The cabinet of a wafer scrubber has four corner posts on castors. This rail joins two near the floor, at the front and again at the back, and carries what stands there.

- The posts' facing sides are 1367.1 apart. x counts from midway, positive to the right as seen from the front.
- Everything below lies on top of the rail, along its centre line.
- Six cross bars and the pump rails bring an estimated 50 kg onto the two rails, at most 300 N on one.
- Front and back: two pump rails, with 6.6 holes at x 364 and 610.
- Front only: a door switch, with 5.5 holes at x -625 and -605.
- Back only: panel clips, with 5.5 holes at x -655 and -460, and an inlet panel, with 5.5 holes at x 410 and 520.
- Wiped with alcohol and water.
- 80 a year.

The front and back rails differ only in what is screwed to them, so I drill one pattern for both. A few unused threads cost less than a second part to stock and mix up.

The rail is S235 square tube, 31.75 x 3, sawn square to 1367.1 and welded between the posts. With all 300 N at mid-span and the ends free to turn, it sags 300 x 1367³ / (48 x 210 000 x 44 500) = 1.7 mm. The stress is 300 x 1367 / 4 / 2800 = 37 MPa. The welded ends reduce both.

The 3 wall is tapped directly. It gives an M5 screw 3.75 turns and an M6 three, enough for clips, a switch, the inlet panel and rails that mostly press down. These holes are drilled in a jig, through the top wall only. The front wall also has two 9 holes and two 4 holes.

Powder coat goes on after welding, with the threads masked.

The model, in OpenSCAD:

```openscad
// Sill rail.

$fn = 96;

function about(size, middle = 0) = [middle - size / 2, middle + size / 2];

TUBE = 31.75;
POST_W = 44.45;
TUBE_WALL = 3;
TUBE_CORNER = 1.5;
LENGTH = 1500;
MID_X = LENGTH / 2;
INSET = 22;
RAIL_L = LENGTH - 2 * (INSET + POST_W);
CLIP_X = [95, 290];
SILL_HOLE_X = [[9, [1290, 1400]], [4, [1113, 1134]]];  // [diameter, positions]
DOOR_SWITCH_X = 135;
DOOR_SWITCH_SCREWS = about(20, DOOR_SWITCH_X);
PUMP_RAIL_X = [1098, 1376];
PUMP_RAIL_HOLE = 16;
BULKHEAD_X = 1215;
BULKHEAD_SCREWS = about(110, BULKHEAD_X);
PUMP_BOLT_X = [PUMP_RAIL_X[0] + PUMP_RAIL_HOLE, PUMP_RAIL_X[1] - PUMP_RAIL_HOLE];

module rounded_square(size, radius) {
    offset(r = radius)
        square(size - 2 * radius, center = true);
}

module square_tube(length, size = TUBE) {
    rotate([90, 0, 90])
        linear_extrude(length, center = true)
            difference() {
                rounded_square(size, TUBE_WALL + TUBE_CORNER);
                rounded_square(size - 2 * TUBE_WALL, TUBE_CORNER);
            }
}

// Holes through the top wall, at positions along the rail
module drill_top(d, xs) {
    for (x = xs)
        translate([x - MID_X, 0, 0])
            cylinder(h = TUBE, d = d);
}

// Holes through the wall on the -Y side
module drill_side(d, xs) {
    for (x = xs)
        translate([x - MID_X, 0, 0])
            rotate([90, 0, 0])
                cylinder(h = TUBE, d = d);
}

difference() {
    square_tube(RAIL_L);
    drill_top(6, PUMP_BOLT_X);
    drill_top(5, concat(CLIP_X, BULKHEAD_SCREWS, DOOR_SWITCH_SCREWS));
    for (hole = SILL_HOLE_X)
        drill_side(hole[0], hole[1]);
}
```
